Robot attachments stand on a two-piece base; this is the lower piece, which joins the robot by hand. 10,000 a year.

The joint face is z = 0, the attachment above.
- The robot's face, 32.5 mm in radius, carries four blades, 9.8 high, and four slots; this face needs the same pattern. At −y its own blade fills x = 0 to 7.2, from radius 10.5 outward, pointing to −z; the slot mirrors it at −x. Repeat every 90°, with 0.15 mm play a side. The robot's shell surrounds its face out to 35 mm radius, and is notched to let blades of that reach in.
- Eight magnets, 6 × 8 mm, at radius 27, 8.2° either side of the diagonals, within 1.5 mm of the face; a 10 × 2 mm steel disc in the centre.
- The upper piece: a spigot of 35 mm radius, and a block whose underside is at z = 11.5, held by 2.9 × 9.5 screws at x, y = ±13. Pegs hang through it to z = 10.4. Studs under the block end 0.25 mm above the magnets and the disc, and keep them in place.

Twist is 1.39 N m at most, pull 35 N.

The pegs settle the inside. They end only 0.6 mm above the tips of the robot's blades, so no plastic fits between. The slots are therefore left open at the top, at z = 10.2, where the same slot in a closed part would have a roof.

The mount is an open cup, injection moulded in ABS with walls of about 2 mm. It widens from 35 mm radius at the face to 37.3 mm at the rim, z = 16, which leaves 0.3 mm round the upper piece's spigot.

Blades share the twist: 1.39 / (4 × 0.0215) = 16 N each. They taper by 6° on back and outer end, which guides them in, and are cored from above.

Magnets drop into pockets 1.2 mm from the face and are open above, for the upper piece to cover. Four bosses rise to z = 11.5 and carry that piece's block; their 2.3 mm pilots take the screws.

The part in CadQuery (millimetres):

```python
"""Accessory mount."""

import math
import cadquery as cq

WALL = 2.2
DRAFT = 1
RIB_DRAFT = 0.6
LEAD_IN = 0.4
FACE_R = 35
SKIN = 2
BLADE_W = 7.2
BLADE_H = 9.8
BLADE_TAPER = 6  # degrees, on the blade's back and outer end
BLADE_PLAY = 0.15  # each side
NOSE_R = 10.5  # the flat centre
NOSE_TAPER = 9
SLOT_H = 10.2
BACK_Z = SLOT_H + SKIN
MAGNET_D, MAGNET_H = 6, 8
MAGNET_R, MAGNET_SPREAD = 27, 8.2  # pairs on the diagonals, poles alternating
POCKET_FLOOR = 1.2
DISC_D, DISC_T = 10, 2
BOSS_XY = 13
PILOT_D = 2.3
BOSS_D = 6
FAR = 50  # a reach beyond every shell wall
MOUNT_R, MOUNT_H, MOUNT_LAND = 37.3, 16, 1.5
MOUNT_GROOVE = (3.7, 35.35, 1.4)  # the narrow groove over each blade: x, distance of its floor from the axis, width
PEG_PLATE_TOP = 18.5
PEG_LATCH = 7
PEG_PLATE_UNDER = PEG_PLATE_TOP - PEG_LATCH


def slope(degrees):
    return math.tan(math.radians(degrees))


def post(d, root, tip, draft=RIB_DRAFT):
    """A drafted round post on z, d across at its tip."""
    return turned((0, root), (d / 2 + abs(tip - root) * slope(draft), root), (d / 2, tip), (0, tip))


def turned(*profile):
    """A body of revolution about z from (radius, z) points."""
    return cq.Workplane("XZ").polyline(profile).close().revolve(360, (0, 0, 0), (0, 1, 0))


def bore(d, floor, mouth, draft=RIB_DRAFT):
    """A round hole on z, d across at half its depth, with a lead-in at its mouth."""
    lead = math.copysign(LEAD_IN, mouth - floor)
    lean = (abs(mouth - floor) - LEAD_IN) / 2 * slope(draft)
    return turned((0, floor), (d / 2 - lean, floor), (d / 2 + lean, mouth - lead), (d / 2 + lean + 2 * LEAD_IN, mouth + lead), (0, mouth + lead))


MAGNETS = [(MAGNET_R * math.cos(a), MAGNET_R * math.sin(a))
           for a in (math.radians(45 + 90 * pair + side * MAGNET_SPREAD) for pair in range(4) for side in (-1, 1))]
BOSSES = [(sx * BOSS_XY, sy * BOSS_XY) for sx in (-1, 1) for sy in (-1, 1)]


def at(points, shape):
    """Copies of a shape at the given points."""
    return cq.Workplane("XY").pushPoints(points).eachpoint(lambda loc: shape.val().moved(loc))


def around(shape):
    """Four copies of a shape, a quarter turn apart about z."""
    return cq.Workplane("XY").newObject([shape.val().rotate((0, 0, 0), (0, 0, 1), 90 * i) for i in range(4)])


def tooth(start, end, grow, reach):
    """The front blade's form between two heights over the face, grown all round; its flat side lies on x = 0."""
    outlines = []
    r = 4 + grow
    for h in (start, end):
        flat, back = h * slope(DRAFT) - grow, BLADE_W - h * slope(BLADE_TAPER) + grow
        nose, tail = NOSE_R + h * slope(NOSE_TAPER) - grow, reach - h * slope(BLADE_TAPER)
        bulge = r * (1 - math.sqrt(0.5))
        outline = (
            cq.Workplane("XY", origin=(0, 0, -h))
            .moveTo(flat, -tail)
            .lineTo(back, -tail)
            .lineTo(back, -nose - r)
            .threePointArc((back - bulge, -nose - bulge), (back - r, -nose))
            .lineTo(flat, -nose)
            .close()
        )
        outlines.append(outline.val())
    return cq.Workplane(obj=cq.Solid.makeLoft(outlines, True))


def slot(start, end, grow=0.0):
    """The front slot: the mating blade's room."""
    return tooth(start, end, grow + BLADE_PLAY / 2, FAR).rotate((0, 0, 0), (0, 1, 0), 180)


def connector(body, room, blade_r, roof_z=BACK_Z, boss_z=BACK_Z):
    """Hollows a round body by its room, and gives its face the blades, slots, magnet pockets and screw bosses. The slots' walls end at roof_z."""
    magnet_top = POCKET_FLOOR + MAGNET_H
    disc_top = POCKET_FLOOR + DISC_T + 1.5
    blade = tooth(0, BLADE_H, -BLADE_PLAY / 2, FAR).intersect(
        turned((0, 0), (blade_r, 0), (blade_r - BLADE_H * slope(BLADE_TAPER), -BLADE_H), (0, -BLADE_H))
    )
    hollow = (
        room
        .cut(around(slot(0, roof_z, SKIN)))
        .cut(at(MAGNETS, post(MAGNET_D + 2.6, 0, magnet_top)))
        .cut(at(BOSSES, post(BOSS_D, 0, boss_z)))
        .cut(post(DISC_D + 3, 0, disc_top))
    )
    return (
        body
        .union(around(blade))
        .cut(hollow)
        .cut(around(slot(-1, SLOT_H)))
        .cut(around(tooth(-WALL - 0.1, BLADE_H - SKIN, -SKIN - BLADE_PLAY / 2, blade_r - SKIN - 0.5)))  # the blades are cored
        .cut(at(MAGNETS, bore(MAGNET_D + 0.2, POCKET_FLOOR, magnet_top)))
        .cut(at(BOSSES, bore(PILOT_D, SKIN, boss_z)))
        .cut(bore(DISC_D + 0.2, POCKET_FLOOR, disc_top))
    )


flare = (MOUNT_R - FACE_R) / MOUNT_H
body = turned((0, 0), (FACE_R, 0), (MOUNT_R - MOUNT_LAND * slope(DRAFT), MOUNT_H - MOUNT_LAND), (MOUNT_R, MOUNT_H), (0, MOUNT_H))
room = turned((0, SKIN), (FACE_R - SKIN + flare * SKIN, SKIN), (MOUNT_R - SKIN, MOUNT_H), (0, MOUNT_H))
groove_x, groove_floor, groove_w = MOUNT_GROOVE
mount = connector(body, room, FACE_R, SLOT_H, PEG_PLATE_UNDER)  # the slots are open at the top, to make room for the pins
widening = 2 * SLOT_H * slope(2 * DRAFT)
groove = (
    cq.Workplane("XY", origin=(groove_x, -groove_floor - 3 / 2, SLOT_H))
    .rect(groove_w, 3)
    .workplane(offset=-SLOT_H)
    .rect(groove_w + widening, 3 + widening)
    .loft(ruled=True)
)

result = mount.cut(around(groove))
```
